- Task: carry the two cable sockets at the back of a robot's base, close the opening behind them and earth itself.
- Datum: centre of the opening on the outer wall; x across, y up.
- Wall: as cast, 132 wide, with the floor 62 below the datum. Opening 102 × 80, corners R8. Six M4 threads at x = −57, 0, 57 and y = ±46.5. A 3 mm rubber seal lies on the wall.
- Power socket at (−30, 0): barrel 38 across behind the panel, four M3 screws on a 39.7 square, flange 2.5 thick.
- Encoder socket at (35, 22): barrel 26, four M3 on a 29.4 square, the same flange thickness.
- An earth wire ends inside in an M4 ring terminal and needs bare metal.
- Plugs are pushed and tugged by hand; coolant mist outside.
- 250 a year.

Everything here is a hole in a flat sheet, so the panel is laser-cut, tapped and tumbled. I choose 4 mm S235 for two reasons. An M3 thread gets eight turns in it, so the sockets need no nuts inside a crowded box. And the sheet has to press a soft seal against a rough wall, over as much as 93 mm between screws at the sides.

At 128 × 106 it covers the opening by 13 all round, which leaves room for seal and screws, and it stays inside the wall and 9 above the floor. The socket holes are 38.5 and 26.5, half a millimetre over the barrels. The six fixing holes are 4.5.

The earth thread, M4, sits at (12, −30), below and between the sockets, where its terminal clears both barrels. The panel is painted against coolant, with the earth face and the threads masked. Paint doesn't seal the sockets: under a dry flange, mist can creep in and through the 0.25 mm gap round each barrel. So each flange goes on with an unbroken 2 mm bead of neutral-cure silicone round its hole, inside the four screws, where the flange has at least 5.8 mm of land. That leaves the screws outside the bead, and their eight threads and the earth thread run right through the sheet, so all nine screws go in with thread locker, which seals the threads.

CAD program (CadQuery, mm):

```python
"""Connector panel, seen from outside. z = 0 is its inner face, which lies on the seal and not on the wall; +Z looks out."""

import cadquery as cq

CLEAR = {2.5: 2.9, 3: 3.4, 4: 4.5, 5: 5.5, 6: 6.6, 8: 9, 10: 11}


def corners(x, y, centre=(0, 0)):
    return [(centre[0] + a * x, centre[1] + b * y) for a, b in ((1, -1), (1, 1), (-1, 1), (-1, -1))]


PANEL_TAPS = [(x, y) for x in (-57, 0, 57) for y in (-46.5, 46.5)]
PANEL_THICK, EARTH = 4, (12, -30)
X1 = {"at": (-30, 0), "holes": 39.7, "back": 38}  # MIL-DTL-5015
X2 = {"at": (35, 22), "holes": 29.4, "back": 26}

SOCKET_TAPS = [at for x in (X1, X2) for at in corners(x["holes"] / 2, x["holes"] / 2, x["at"])]

result = (
    cq.Workplane("XY")
    .rect(128, 106)
    .extrude(PANEL_THICK)
    .edges("|Z")
    .fillet(6)
    .faces(">Z")
    .workplane(origin=(0, 0, 0))
    # clearance holes for the M4 panel screws
    .pushPoints(PANEL_TAPS)
    .hole(CLEAR[4])
    # openings for the backs of the sockets
    .pushPoints([X1["at"]])
    .hole(X1["back"] + 0.5)
    .pushPoints([X2["at"]])
    .hole(X2["back"] + 0.5)
    # tapped holes, M3 for the sockets and M4 for the earth
    .pushPoints(SOCKET_TAPS)
    .hole(3)
    .pushPoints([EARTH])
    .hole(4)
)
```
